Smoke must not pass between the shut leaf of a fire exit door and the stops at its sides. Design the strip that goes on each upright stop: two a door, 6,000 a year.

The stop's face is 16 mm wide with a bend along each side, and flat from 4 to 13.5 mm from the edge beside the opening. The leaf comes to rest 4 mm in front of it, with a tolerance of a few tenths, and covers the first 13 mm of its width, measured from the edge beside the opening. Keep the strip within 4 and 13 mm from that edge. It starts on the threshold, 12 mm above the floor, and ends against the head's strip, whose lower edge is at 2,054.5 mm.

A closer has to latch the door unaided, so the strip may push back with no more than about 3 N a metre. It sees rain, frost and summer heat, and is pressed on a painted surface.

The small push-back rules out a solid or bulb section, so the strip has a thin leaning lip. Silicone stays soft in frost and heat, and one extruded section cut to length suits both sides of the door.

The foot is 8 mm wide and 1 mm thick, self-adhesive, and fits the 9 mm allowed. From one edge of it a lip about 0.6 mm thick rises at roughly 42 degrees to 5.2 mm. The leaf lays it down to 4 mm, a squeeze of 1.2 mm or 23%, which covers a few tenths of error in the gap. Because the lip leans, it bends over and does not buckle. I estimate 2 N a metre, to be measured on a sample.

The length is 2,042.5 mm, from the threshold's top at 12 mm to the head's strip at 2,054.5 mm, so the two strips butt without a notch.

The part in FreeCAD (millimetres):

```python
"""Jamb seal, drawn upright on the latch side's stop.

z = 0 is the threshold's top, 12 mm above the floor; y = 0 is the stop's face;
x = 0 is the foot's middle, 8.5 mm from the edge beside the opening.
The lip leans toward +x, away from the opening. On the hinge side the strip is turned end for end.
"""

import FreeCAD as App
import Part
from FreeCAD import Vector

FRAME_H = 2100
FACE = 50
HEAD_Z = FRAME_H - FACE
SILL_H = 12
SEAL_W = 8
SEAL_H = 5.2
SEAL_IN = 8.5

length = HEAD_Z + SEAL_IN - SEAL_W / 2 - SILL_H

heel = -SEAL_W / 2
points = [(heel, 0), (-heel, 0), (-heel, 1), (heel + 0.9, 1), (1, SEAL_H - 0.4), (0.6, SEAL_H), (heel, 1)]
profile = Part.makePolygon([Vector(x, y, 0) for x, y in points + points[:1]])
strip = Part.Face(profile).extrude(Vector(0, 0, length))

root = Vector(heel + 0.9, 1, length / 2)
root_edges = [e for e in strip.Edges if e.CenterOfMass.distanceToPoint(root) < 1e-4]
strip = strip.makeFillet(0.4, root_edges)

result = strip
Part.show(result)
```
